- Hinge pin for the bucket linkage of a toy excavator, used at three joints; 300,000 a year.
- Datum: outer face of the left cheek. Two plastic cheeks, each 2.4 mm thick, have their outer faces 19.6 mm apart.
- Left cheek's hole 3.1 mm, right cheek's 2.95 mm. The links between them have bores of 3.1 or 3.2 mm and turn on the pin. The widest fills the space to within 0.3 mm of each cheek.
- A collar, 5.7 mm inside, surrounds the left hole at two of the joints.
- Design load: 45 N across the pin at the bucket's hinge, when the arm is blocked in mid-swing.
- Pressed in from the left once the links are in place; it must not work out in sand.

Only the right cheek is tight, so the pin should slide through everything else and grip at its tip. I make it a plain 3 mm pin, 19.6 mm long, with a knurl on about the last 2 mm. The knurl passes the looser bores and bites in the 2.95 mm hole. The tip ends flush with the right cheek.

Without the knurl only 3.0 - 2.95 = 0.05 mm of press would hold the pin, and the scatter of a moulded hole can use that up. So the pin has a straight knurl of 18 ridges, which starts 0.4 mm from the tip, behind the chamfer, and ends 2 mm from it, inside the right cheek. It is 3.04 to 3.08 mm across the crests, drawn at 3.06: that passes the 3.1 mm bores and bites 0.09 to 0.13 mm in the right cheek. If a bore comes out at 3.05 mm, the crests scrape through by up to 0.03 mm, and it still turns on the 3.0 mm shank. If the right hole comes out at 3.0 mm, where a smooth pin would be loose, the knurl still bites at least 0.04 mm.

A 5.2 mm head stops on the left cheek and fits inside the collar, where a fingernail can't easily lift it.

Each cheek takes half of the 45 N. Its middle is 1.5 mm from the link's end, so bending is 22.5 × 1.5 / 2.65 = 13 MPa. Steel takes that easily, and 3 mm is chosen for the bearing area in plastic and for the standard holes.

The shape is a wire with a head, so it is cold-headed from C10C and then knurled.

CAD program (CadQuery, mm):

```python
"""Link pin."""

import cadquery as cq

PIN_D = 3.0
LINK_OUT = 9.8
KNURL_D, KNURL_RIDGES, KNURL_ENDS = 3.06, 18, (0.4, 2)  # 3.04 to 3.08 across the crests; ends measured from the tip

length, head = 2 * LINK_OUT, 5.2


def knurl(pin, tip):
    """Straight ridges round the shank that bite in the right cheek."""
    crest, (start, end) = KNURL_D / 2, KNURL_ENDS
    ridge = (
        cq.Workplane("XY", origin=(0, 0, tip + start))
        .polyline([(crest - 0.2, -0.2), (crest, 0), (crest - 0.2, 0.2)])
        .close()
        .extrude(end - start)
    )
    for k in range(KNURL_RIDGES):
        turn = 360 * (k + 0.5) / KNURL_RIDGES
        pin = pin.union(ridge.rotate((0, 0, 0), (0, 0, 1), turn))
    return pin


pin = (
    cq.Workplane("XZ")
    .polyline([
        (0, -length),
        (PIN_D / 2 - 0.3, -length),
        (PIN_D / 2, 0.3 - length),
        (PIN_D / 2, 0),
        (head / 2, 0),
        (head / 2, 0.6),
        (head / 2 - 0.3, 0.9),
        (0, 0.9),
    ])
    .close()
    .revolve(360, (0, 0, 0), (0, 1, 0))
)

result = knurl(pin, -length)
```
